A doll's desk has five of these horizontal boards, 1,500 a year, four of them carrying a drawer. Taking the centre plane and the front plane as datum, the side walls' inner faces are at 55 mm each way, with grooves 1 mm deep cut to suit the board. Two stiles fill the front 4 mm, with inner edges at 52.5 mm. The back panel's face is 48.5 mm behind the front plane. Three drawers 19.4 mm high slide on boards at a 22 mm pitch, and a fourth is 14.4 mm high; each needs about 0.6 mm of play in height. A loaded drawer weighs 0.6 N. Small guide strips are glued on top at both ends, and the lowest board rests on a 4 mm thick plinth board. The front edge is in view between dark drawer fronts.

Spruce is light, and its pale front edge outlines the dark drawers. The grain runs across the desk, along the span.

Thickness is settled by sag. At 2 mm, 0.6 N in the middle of the 110 mm span bends the board about 0.05 mm. At 1 mm it would sag eight times as much, 0.4 mm, and use up most of the drawer's play.

The board is 112 mm long, to fill both grooves, and 48.5 mm deep. Its front corners are notched to 105 mm wide over the first 4 mm, so the front edge comes flush between the stiles. The notches are routed with the board standing on edge, where the end of the cutter leaves them square. All five boards are alike, so one set-up serves them. The running faces are waxed and the glue faces left bare.

The part in CadQuery (millimetres):

```python
"""Divider. Its front corners are notched for the stiles."""

import cadquery as cq

WIDTH, DEPTH = 116, 50
STILE_W = 5.5
STILE_T = 4
SIDE_T = 3
BACK_T = 1.5
DIVIDER_T = 2
HOUSING = 1  # depth of every groove and rebate
OPENING_W = WIDTH - 2 * STILE_W
INNER_W = WIDTH - 2 * SIDE_T
INNER_D = DEPTH - BACK_T
BOARD_L = INNER_W + 2 * HOUSING
FRONT_EDGE = (True, False, False)

piece = (
    cq.Workplane("XY")
    .box(OPENING_W, STILE_T, DIVIDER_T, centered=FRONT_EDGE)
    .center(0, STILE_T)
    .box(BOARD_L, INNER_D - STILE_T, DIVIDER_T, centered=FRONT_EDGE)
)

result = piece
```
